Once the coils are in a motor's stator slot, something must close the slot's 2.2 mm mouth, keep the enamelled wires off the iron and stop them reaching the rotor. The core is 85 mm long, and each slot holds a 0.25 mm paper liner that is open toward the mouth and stands out 2 mm at each end. Inside the liner the slot is 3.7 mm wide at 21 mm from the motor's axis and widens outward by 10° a side. The winding runs at 220 V and may reach 110 °C; 54,000 closures are needed a year.

The closure has to insulate at 110 °C and take little room from the copper, so it is cut on a steel-rule die from 0.25 mm aramid paper and creased hot.

A flat strip would leave an open seam along each edge of the liner. A U closes it: its floor spans the mouth and its legs run 3 mm outward inside the liner, so any path from wire to iron must go round that lap. The legs follow the slot's 10° flare and lie against the liner.

The floor is wider than the 2.2 mm mouth, so the iron lips hold it in. Its outer corners have a 0.6 mm radius, which the crease can form. The length is 89 mm, level with the liner at both ends, so the wires are still covered where they leave the core.

The part in CadQuery (millimetres):

```python
"""Slot wedge."""

from math import cos, radians, tan
import cadquery as cq

CORE_L = 85
SLOTS = 18
SLOT_IN = 21
SLOT_OUT = 30.5
SLOT_W = 4.2
LINER_T, LINER_CUFF, WEDGE_LAP, WEDGE_R = 0.25, 2, 3, 0.6  # the wedge is a U of the same paper, which laps inside the liner


def slope(degrees):
    return tan(radians(degrees))


def lined_room(inset, end):
    """The room inside the liner out to a radius, rounded at the slot's mouth and drawn in by an inset."""
    def half(x):
        return SLOT_W / 2 + (x - SLOT_IN) * slope(180 / SLOTS) - (LINER_T + inset) / cos(radians(180 / SLOTS))
    start = SLOT_IN + inset
    return (
        cq.Workplane("XY")
        .workplane(offset=-LINER_CUFF)
        .polyline([(start, -half(start)), (end, -half(end)), (end, half(end)), (start, half(start))])
        .close()
        .extrude(CORE_L + 2 * LINER_CUFF)
        .edges("|Z and <X")
        .fillet(WEDGE_R - inset)
    )


wedge = lined_room(0, SLOT_IN + WEDGE_LAP).cut(lined_room(LINER_T, SLOT_OUT))

result = wedge
```
